A drone's USB socket sits under an opening in the top cover and needs a closure that keeps out rain, opens with a fingernail and can't be lost in the field. The cover is 1.8 mm thick; the opening is 10 × 36 mm with 3 mm corner radii, and a 2 mm hole lies on its long centreline, 20.6 mm from its middle, with 20 mm of free depth below. The socket, 3.2 × 9 mm, stands under the opening's middle and ends 1.7 mm below the cover's outer face. Each aircraft has two such openings, so 40,000 closures are needed a year.

Sealing, gripping and tethering can all be done by one piece of moulded EPDM rubber, which stands sun and rain.

The plug is 0.15 mm larger than the opening on every side. That seals, yet a finger can still lift it. Its lower edge tapers to find the hole, and its middle is hollow, so the rim can give and the socket, which ends 0.1 mm above the plug's lower edge, has room. A 15 × 47 mm flange covers the opening and the tether's hole. It only lies on the cover, though, and a 2 mm stem would have no squeeze in its 2 mm hole, so rain that creeps under the flange could run in there. The top 1.8 mm of the stem is therefore 2.3 mm thick, which gives it the plug's 0.15 mm a side; below that it tapers to 2 mm, to find the hole. At the end away from the tether, a raised tab gives the nail a hold.

The tether is a 2 mm stem with a 2.8 mm barb. The barb is pulled through the 2 mm hole once and then stays under the cover. It sits 10 mm below the cover's inner face, so the cap lifts by 10 mm and can be swung aside.

A barb that ended in a plain cone would leave nothing to pull: with a point 1.2 mm thick, it would jam 1.25 mm into the 1.8 mm cover. The cone therefore ends at 1.6 mm and runs on into a tail of that thickness, 5 mm long. About 4 mm of it comes out under the cover for pliers before the cone jams, and the tip lies 19.3 mm below the outer face, within the free depth.

CAD program (CadQuery, mm):

```python
"""Port cap."""

import math
import cadquery as cq

WALL = 1.8
CAP_SQUEEZE = 0.15
TETHER_Y, TETHER_D, CAP_LIFT = 20.6, 2, 10


def slope(degrees):
    return math.tan(math.radians(degrees))


def outline(wide, high, radius, inset, z):
    """A sketch: a rectangle moved in by inset, with rounded corners, at height z."""
    sketch = cq.Sketch().rect(wide - 2 * inset, high - 2 * inset).vertices().fillet(radius - inset)
    return sketch.moved(cq.Location((0, 0, z)))


def tiers(wide, high, radius, levels):
    """One outline lofted between two levels of (height, inset)."""
    sections = [outline(wide, high, radius, inset, z) for z, inset in levels]
    return cq.Workplane("XY").placeSketch(*sections).loft(ruled=True)


PORT_OPENING = (10, 36)

stem, barb = TETHER_D / 2, -WALL - CAP_LIFT

plate = (
    cq.Workplane("XY")
    .box(15, 47, 2.2, centered=(True, True, False))
    .edges("|Z")
    .fillet(4)
    .faces(">Z")
    .edges()
    .chamfer(0.8)
)

# a nail goes under this tab
tab = tiers(10, 7, 2.5, [(1.4, 0), (3.2, 1.8 * slope(10))]).translate((0, -24, 0))

plug = (
    cq.Workplane("XY")
    .placeSketch(outline(*PORT_OPENING, 3, -CAP_SQUEEZE, 0))
    .extrude(-1.2)
    .union(tiers(*PORT_OPENING, 3, [(-1.2, -CAP_SQUEEZE), (-1.8, 0.3)]))
)
hollow = tiers(*PORT_OPENING, 3, [(-1.8, 1.5), (0.5, 1.5 + 2.3 * slope(2))])

neck, tail = stem + CAP_SQUEEZE, stem - 0.2  # the neck seals the tether's hole, and pliers pull the barb through by the tail
tether = (
    cq.Workplane("XZ", origin=(0, TETHER_Y, 0))
    .polyline(
        [
            (0, 0),
            (neck, 0),
            (neck, -WALL),
            (stem, -WALL - 0.6),
            (stem, barb),
            (stem + 0.4, barb),
            (tail, barb - 2.5),
            (tail, barb - 7.5),
            (0, barb - 7.5),
        ]
    )
    .close()
    .revolve(360, (0, 0), (0, 1))
)

result = plate.union(tab).union(plug).cut(hollow).union(tether)
```
